- Job: carries the front of a mower's sheet-metal hood while it is fitted, and holds it down afterwards. Two per machine, 800 a year.
- Datum: the axis of the hood's screw, at the underside of the hood's lower flange.
- Hood: its flange lies flat on the bracket, from 12 mm ahead of the datum to 12 mm behind it. It holds an M6 nut; the screw comes from below, with a flange 14.2 mm across. The bend up to the hood's face takes the front 3 mm.
- Frame: the flat front of a 40 mm square steel tube stands 19 mm behind the datum. It reaches from 16 mm below it to 24 mm above.
- Nothing may stand out ahead of the hood's face, 12 mm in front of the datum.
- Load: the hood weighs 5 kg. Allow 250 N down at the screw for rough fitting.
- Outdoors, wet.

The bracket is a short cantilever from the tube to the screw, so a flat tongue is enough. I cut it from 3 mm S235, weld its back edge to the tube and coat it with the frame. A folded angle would add a bend without need.

At 30 mm wide, the section at the weld has 30 x 3² / 6 = 45 mm³. The 250 N at 19 mm then gives 4,750 / 45 = 106 MPa, under half of the steel's yield.

The tongue runs 9 mm ahead of the screw. That supports the whole screw flange, 7.1 mm in radius, and stops where the hood's bend begins, so the hood sits on flat metal. The hole is 7 mm for the M6 screw, which leaves half a millimetre each way to line up the hood. The front corners are rounded to 8 mm, since hands reach under here to find the screw.

CAD program (FreeCAD, mm):

```python
"""Nose bracket. About its screw's axis, with z = 0 at mid-thickness, 1.5 mm below the brief's datum; its back end, at +x, is welded to the frame's tube."""

import FreeCAD as App
import Part
from FreeCAD import Vector

WALL_T = 3
NOSE_X = -409
RAIL_FRONT = -378
CHIN_X = -397
CHIN_W = 30
SKIN_T = 1.5

back, front = RAIL_FRONT - CHIN_X, NOSE_X + 2 * SKIN_T - CHIN_X
plate = Part.makeBox(back - front, CHIN_W, WALL_T, Vector(front, -CHIN_W / 2, -WALL_T / 2))
corners = [
    e for e in plate.Edges
    if abs(e.CenterOfMass.x - front) < 0.01 and abs(e.CenterOfMass.z) < 0.01
]
plate = plate.makeFillet(8, corners)

result = plate.cut(Part.makeCylinder(3.5, WALL_T + 2, Vector(0, 0, -WALL_T / 2 - 1)))
Part.show(result)
```
